Design the cover that closes a 1 inch water valve and carries its rising stem; 20,000 a year. Heights are from the face that clamps a 0.8 mm gasket (38.2 mm bore, 46.5 mm outside) on the body's rim. Below it, the cover screws into a 1-1/2-16 thread that starts 3.3 mm down, behind a 38.6 mm counterbore, and is tightened to 50 N m. The stem has a 5/8-8 stub Acme thread, 15.8 mm outside and 24 mm long, below a 12.5 mm shank. The thread's top end, a 45° cone, moves from +9.3 shut to about +26.8 open, where the cover must stop it. A hexagon 21 mm across flats on the stem's foot rises to −9.9. A packing ring for a 17.5 mm bore, 6 mm tall, seals the shank under a gland and a 7/8-20 packing nut. Pressure is 10 bar, and stem thrust reaches 2 kN.

Stem thrust, stem seal and body joint all meet in this part, so it is one piece: sand cast in brass CC754S on its side round one core, then turned from both ends.

Four ribs round the neck, 28.5 mm across, take the tool. At 50 N m each carries about 1 kN at 12.4 mm radius. They stay as cast, and the mould parts through two of them.

The drive thread runs for 29 mm, so at least 14 mm of the stem's full thread lies in it at both ends of travel. Above it come a run-out and a conical back seat, which stops the stem before its thread reaches the packing. A 12.7 mm guide and a packing box 9 mm deep follow. A recess 29 mm wide and 3 mm deep underneath clears the rising hexagon.

A 38.2 mm register centres the gasket. The neck is only 1.55 mm thick round the packing box, because the 17.5 mm bore and the 7/8 inch thread are both given.

CAD program (CadQuery, mm):

```python
"""Bonnet."""

from math import radians, tan
import cadquery as cq

INCH = 25.4
BREAK = 0.3
LEAD_IN = 1
FLANGE_D, FLANGE_H, FLANGE_RISE, FLANGE_R = 47, 2.5, 1.5, 0.8
NECK_D, NECK_H, NECK_BLEND = 21, 28.5, 1.5
RIBS = 4
RIB_D = 28.5
RIB_H = 15
RIB_SLOPE = 40
RIB_TIP_W, RIB_ROOT_W, RIB_R, RIB_EDGE, RIB_BLEND = 3.5, 5, 1.4, 1, 1.2
BONNET_H, RECESS_D, RECESS_L = 38.5, 29, 3
SPIGOT_D = 1.5 * INCH
SPIGOT_L = 11
SPIGOT_RELIEF_D, SPIGOT_RELIEF_L, SPIGOT_CHAMFER = 35.8, 1.85, 30
CAP_D = 7 / 8 * INCH
CAP_L = 7
CAP_RELIEF_D, CAP_LEAD_IN = 20.6, 0.8
BOX_D, BOX_L, GUIDE_D = 17.5, 9, INCH / 2  # packing box and stem guide
REGISTER_D, REGISTER_L = 38.2, 1  # the gasket sits snugly on it; it clears the body's counterbore
LEAD = INCH / 8
ACME_ANGLE = 29
ACME_TIP = 1.3
ACME_BORE = 14
ACME_NUT_ROOT = 16.4
NUT_THREAD_TOP = 21
RUNOUT_D = 16.8
RUNOUT_L = 5
RELIEF_TOP = -REGISTER_L - (REGISTER_D - SPIGOT_RELIEF_D) / 2
SPIGOT_TOP = RELIEF_TOP - SPIGOT_RELIEF_L
BACK_SEAT = NUT_THREAD_TOP + RUNOUT_L
NUT_GROOVE_END = NUT_THREAD_TOP + LEAD / 2


def slope(angle):
    return tan(radians(angle))


def turned(*corners):
    """The solid that an outline of (radius, z) sweeps about z."""
    return cq.Workplane("XZ").polyline(corners).close().revolve(360, (0, 0, 0), (0, 1, 0))


def groove_turn(root_d, open_d, tip, angle, lead):
    """One turn of a right-hand thread's groove, from z = 0 on +x."""
    half = tip / 2 + abs(open_d - root_d) / 2 * slope(angle / 2)
    helix = cq.Wire.makeHelix(lead, lead, root_d / 2)
    return (
        cq.Workplane("XZ")
        .polyline([(root_d / 2, -tip / 2), (open_d / 2, -half), (open_d / 2, half), (root_d / 2, tip / 2)])
        .close()
        .sweep(cq.Workplane(obj=helix), isFrenet=True)
    )


def acme_groove(root_d, open_d, end, length):
    """The turns of an Acme groove that ends at height end."""
    turn = groove_turn(root_d, open_d, ACME_TIP, ACME_ANGLE, LEAD)
    return [turn.translate((0, 0, end - k * LEAD)) for k in range(1, int(length / LEAD) + 3)]


def bonnet_outside():
    """Flange, neck and ribs, which stay as cast."""
    r, neck = RIB_D / 2, NECK_D / 2
    rib = (
        cq.Workplane("XY")
        .polyline([(0, -RIB_ROOT_W / 2), (r, -RIB_TIP_W / 2), (r, RIB_TIP_W / 2), (0, RIB_ROOT_W / 2)])
        .close()
        .extrude(NECK_H)
        .edges(">X and |Z")
        .fillet(RIB_R)
    )
    ribs = rib
    for k in range(1, RIBS):
        ribs = ribs.union(rib.rotate((0, 0, 0), (0, 0, 1), k * 360 / RIBS))
    ribs = ribs.intersect(
        turned((0, 1), (r + 1, 1), (r + 1, RIB_H - slope(RIB_SLOPE)), (0, RIB_H + r * slope(RIB_SLOPE))),
        clean=True,
    )
    ribs = ribs.edges().filter(lambda e: e.Center().z > RIB_H - 1).fillet(RIB_EDGE)

    profile = (
        cq.Sketch()
        .polygon([(0, 0), (FLANGE_D / 2, 0), (FLANGE_D / 2, FLANGE_H), (neck, FLANGE_H + FLANGE_RISE),
                  (neck, NECK_H), (0, NECK_H), (0, 0)])
        .vertices(cq.selectors.NearestToPointSelector((FLANGE_D / 2, FLANGE_H, 0)))
        .fillet(FLANGE_R)
        .reset()
        .vertices(cq.selectors.NearestToPointSelector((neck, FLANGE_H + FLANGE_RISE, 0)))
        .fillet(NECK_BLEND)
        .reset()
    )
    core = cq.Workplane("XZ").placeSketch(profile).revolve(360, (0, 0, 0), (0, 1, 0))

    def at_rib_foot(edge):
        """Whether an edge lies where a rib meets the flange or neck."""
        middle = cq.Vertex.makeVertex(*edge.positionAt(0.5).toTuple())
        return core.val().distance(middle) < 1e-3 and ribs.val().distance(middle) < 1e-3

    return core.union(ribs).edges().filter(at_rib_foot).fillet(RIB_BLEND)


spigot, cap, bore = SPIGOT_D / 2, CAP_D / 2, ACME_BORE / 2
mouth, box = RECESS_L - SPIGOT_L, BONNET_H - BOX_L
bonnet = bonnet_outside()
# Gasket register with its lead-in, relief and threaded spigot
bonnet = bonnet.union(
    turned((0, 0), (REGISTER_D / 2, 0), (REGISTER_D / 2, -REGISTER_L), (SPIGOT_RELIEF_D / 2, RELIEF_TOP),
           (SPIGOT_RELIEF_D / 2, SPIGOT_TOP), (spigot, SPIGOT_TOP),
           (spigot, LEAD_IN * slope(SPIGOT_CHAMFER) - SPIGOT_L), (spigot - LEAD_IN, -SPIGOT_L), (0, -SPIGOT_L))
)
# Thread for the packing nut with its relief
bonnet = bonnet.union(
    turned((0, NECK_H), (CAP_RELIEF_D / 2, NECK_H), (CAP_RELIEF_D / 2, BONNET_H - CAP_L), (cap, BONNET_H - CAP_L),
           (cap, BONNET_H - CAP_LEAD_IN), (cap - CAP_LEAD_IN, BONNET_H), (0, BONNET_H))
)
# Recess, drive thread, run-out, back seat, guide and packing box
bonnet = bonnet.cut(
    turned((0, -SPIGOT_L), (RECESS_D / 2, -SPIGOT_L), (RECESS_D / 2, mouth), (bore + LEAD_IN, mouth), (bore, mouth + LEAD_IN),
           (bore, NUT_THREAD_TOP), (RUNOUT_D / 2, NUT_THREAD_TOP), (RUNOUT_D / 2, BACK_SEAT), (bore, BACK_SEAT),
           (GUIDE_D / 2, BACK_SEAT + bore - GUIDE_D / 2), (GUIDE_D / 2, box), (BOX_D / 2, box),
           (BOX_D / 2, BONNET_H - LEAD_IN), (BOX_D / 2 + BREAK, BONNET_H), (0, BONNET_H))
)
for turn in acme_groove(ACME_NUT_ROOT, ACME_BORE - BREAK, NUT_GROOVE_END, NUT_THREAD_TOP - mouth):
    bonnet = bonnet.cut(turn)

result = bonnet
```
